This bracket ties a corner post of a robot cell to the floor, and carries a second bracket that can't reach the post itself.

Requirements, measured from the post's centre line and the floor:
- The post is 120 mm wide. Its front face has upright T-slots at 40 mm to either side, with M8 slot nuts.
- The second bracket's 8 mm upright lies 76 to 84 mm to the right, with its front edge in the plane of the post's face. It is 290 mm high, and its foot is bent with an 18 mm outer radius. The two are to be joined permanently.
- The concrete floor takes M12 anchors.
- The robot's braking puts 510 N on this corner, front to back.
- Yearly need: 24.

One folded plate does both jobs. It is S235, 8 mm thick, laser cut and bent with a 10 mm inner radius, and it can be welded to its neighbour.

The upright is as wide as the post and 290 mm high. Eight 9 mm holes in two columns, 80 mm apart, meet the slot nuts. The lowest row is 81 mm up, so the braking force bends the plate with 510 x 77 / (120 x 8² / 6) = 31 MPa.

On the right an ear runs out to 84 mm and covers the front edge of the second bracket, which gives a straight weld. The ear starts 26 mm above the floor. That keeps it clear of this plate's own bend, and of the neighbour's 18 mm radius.

The foot is 90 mm deep, with two 14 mm holes for the M12 anchors, 84 mm apart.

The part in build123d (millimetres):

```python
"""Right anchor."""

from build123d import *

Y = Vector(0, 1, 0)
Z = Vector(0, 0, 1)
BOTH = (-1, 1)


def grid(first, second):
    return [(a, b) for a in first for b in second]


def mirrored(*values):
    return sorted({side * v for v in values for side in BOTH})


def row(count, pitch):
    return [(k - (count - 1) / 2) * pitch for k in range(count)]


CLEARANCE = {3: 3.4, 4: 4.5, 5: 5.5, 6: 6.6, 8: 9.0}
CELL = 40
POST = 120
ANCHOR_T, ANCHOR_R, ANCHOR_H, ANCHOR_FOOT, ANCHOR_GAP = 8, 10, 290, 90, 16
ANCHOR_BOLTS = grid(mirrored(CELL), [168 + z for z in row(4, 58)])


def block(xs, ys, zs, mode=Mode.ADD):
    with Locations((min(xs), min(ys), min(zs))):
        Box(abs(xs[1] - xs[0]), abs(ys[1] - ys[0]), abs(zs[1] - zs[0]), align=(Align.MIN,) * 3, mode=mode)


def rod(d, points, way, length, mode=Mode.ADD):
    with Locations(*[Plane(p, z_dir=way) for p in points]):
        Cylinder(d / 2, length, align=(Align.CENTER, Align.CENTER, Align.MIN), mode=mode)


def drill(d, points, way, depth):
    rod(d, points, way, depth, Mode.SUBTRACT)


def folded(line, thickness, radius, plane, width):
    """Sheet bent square along its middle line."""
    points = [Vector(*p) for p in line]
    ways = [(b - a).normalized() for a, b in zip(points, points[1:])]
    lefts = [Z.cross(way) * thickness / 2 for way in ways]
    shifts = [lefts[0], *(a + b for a, b in zip(lefts, lefts[1:])), lefts[-1]]
    with BuildSketch(plane) as section:
        Polygon(*[p - s for p, s in zip(points, shifts)], *[p + s for p, s in zip(points, shifts)][::-1], align=None)
        for k in range(1, len(points) - 1):
            inward = shifts[k] * ways[k - 1].cross(ways[k]).Z
            for spot, r in ((points[k] + inward, radius), (points[k] - inward, radius + thickness)):
                fillet(section.vertices().sort_by_distance(spot)[0], r)
    extrude(section.sketch, width, dir=plane.z_dir)


def at_y(y, points):
    return [Vector(x, y, z) for x, z in points]


def at_z(z, points):
    return [Vector(x, y, z) for x, y in points]


bolted = True
lap = 1
width = POST
foot = ANCHOR_FOOT

half = ANCHOR_T / 2
with BuildPart() as bracket:
    folded([(-half, ANCHOR_H), (-half, half), (-foot, half)], ANCHOR_T, ANCHOR_R, Plane.YZ.offset(-width / 2), width)
    fillet(bracket.edges().filter_by(Axis.Z).group_by(Axis.Y)[0], 6)
    if lap:
        block((0, lap * (POST / 2 + ANCHOR_GAP + ANCHOR_T)), (-ANCHOR_T, 0), (ANCHOR_R + 2 * ANCHOR_T, ANCHOR_H))
    elif bolted:
        fillet(bracket.edges().filter_by(Axis.Y).group_by(Axis.Z)[-1], 12)
    drill(14, at_z(0, grid(mirrored(width / 2 - 18), [26 - foot])), Z, ANCHOR_T)  # for M12 floor anchors
    if bolted:
        drill(CLEARANCE[8], at_y(0, ANCHOR_BOLTS), -Y, ANCHOR_T)

result = bracket.part
```
